Inside a small pneumatic valve, this sliding rod connects an actuator port either to exhaust or to supply air. Positions are along its axis.

- Bore: 10 mm, with holes at -22 (exhaust, 4 mm), -12 (actuator, 3.2 mm) and -2 (supply, 4 mm). Beyond the supply, towards +, lies a vented space. The bore widens to 10.6 mm on 18° ramps from -14.6 to -9.4 and from -5 to 1, so that no O-ring scrapes over the edge of the actuator's or the supply's hole.
- Rest: actuator to exhaust, supply closed. Switched: supply to actuator, exhaust closed. The travel is 7 mm towards -.
- Seals: 7 x 1.5 mm O-rings, squeezed 10 % or more.
- End stops: walls at 43.5 (rest) and -33.5 (switched).
- Return spring: 7 mm inside, standing on the wall at -33.5, 23 mm long at rest, 37 to 68 N.
- A plastic piston, 4.5 mm thick with a 4 mm hole, sits from 38.5 to 43 and pushes with up to 204 N.
- Air to 8 bar, greased; 3,000 a year.

All features are round, so the spool is turned from 6061-T6 bar, tumbled to take off sharp edges, and anodised.

Two lands do the switching. The first, at -8.5, separates actuator and supply at rest; moved to -15.5 it separates actuator and exhaust. The second, at 10 and then at 3, always keeps supply air out of the vented space.

Each land is 9.9 mm across and 4 mm wide, with a 2 mm groove, 7.5 mm at its root. Stretched from 7 to 7.5 mm, the O-ring's cord thins from 1.5 to 1.46 mm. The bore squeezes it to 1.25 mm, which is 14 % and keeps friction low. A 7.3 mm root would squeeze a cord of 1.47 mm to 1.35 mm, only 8 %, short of the 10 % needed. Where the bore widens to 10.6 mm, the ring is 10.4 mm across and so clears the holes' edges.

Between the lands a 6 mm stem leaves 2 mm all round for air. It also passes inside the spring, which bears on the first land at -10.5.

The length is 70 mm, so the ends themselves meet the walls after 7 mm. The last 5 mm is 4.08 mm across and grips the piston, whose push goes onto the shoulder: 204 N / 15.2 mm² = 13.4 MPa.

The part in FreeCAD (millimetres):

```python
"""Spool."""

import FreeCAD as App
import Part
from FreeCAD import Vector

BLOCK_X = (-30, 31)
SPOOL_BORE = 10
SPOOL_STROKE = 7
SPOOL_LAND, SPOOL_STEM, SPOOL_TIP, LAND_X, LAND_W = 9.9, 6, 4, (-8.5, 10), 4
SPOOL_GROOVES = [(7.5, x - 1, 2) for x in LAND_X]  # the root squeezes the stretched O-ring 14 %
COVER_POCKET = (9.8, 3.5)
PILOT_DEPTH = 12.5
PILOT_PISTON = (17.8, 4.5)
SPOOL_FROM, SPOOL_TO = BLOCK_X[0] - COVER_POCKET[1] + SPOOL_STROKE, BLOCK_X[1] + PILOT_DEPTH
SPOOL_SHOULDER = SPOOL_TO - 0.5 - PILOT_PISTON[1]


def cylinder(d, start, end):
    return Part.makeCylinder(d / 2, end - start, Vector(0, 0, start))


def grooves(rows, outside):
    rings = []
    for root, start, width in rows:
        ring = Part.makeCylinder(outside, width, Vector(0, 0, start))
        core = cylinder(root, start - 1, start + width + 1)
        rings.append(ring.cut(core))
    return rings


stem = cylinder(SPOOL_STEM, SPOOL_FROM, SPOOL_SHOULDER)
tip = cylinder(SPOOL_TIP + 0.08, SPOOL_SHOULDER, SPOOL_TO)
lands = [cylinder(SPOOL_LAND, x - LAND_W / 2, x + LAND_W / 2) for x in LAND_X]

part = stem.multiFuse([tip, *lands]).removeSplitter()
for ring in grooves(SPOOL_GROOVES, SPOOL_BORE):
    part = part.cut(ring)

result = part.removeSplitter()
Part.show(result)
```
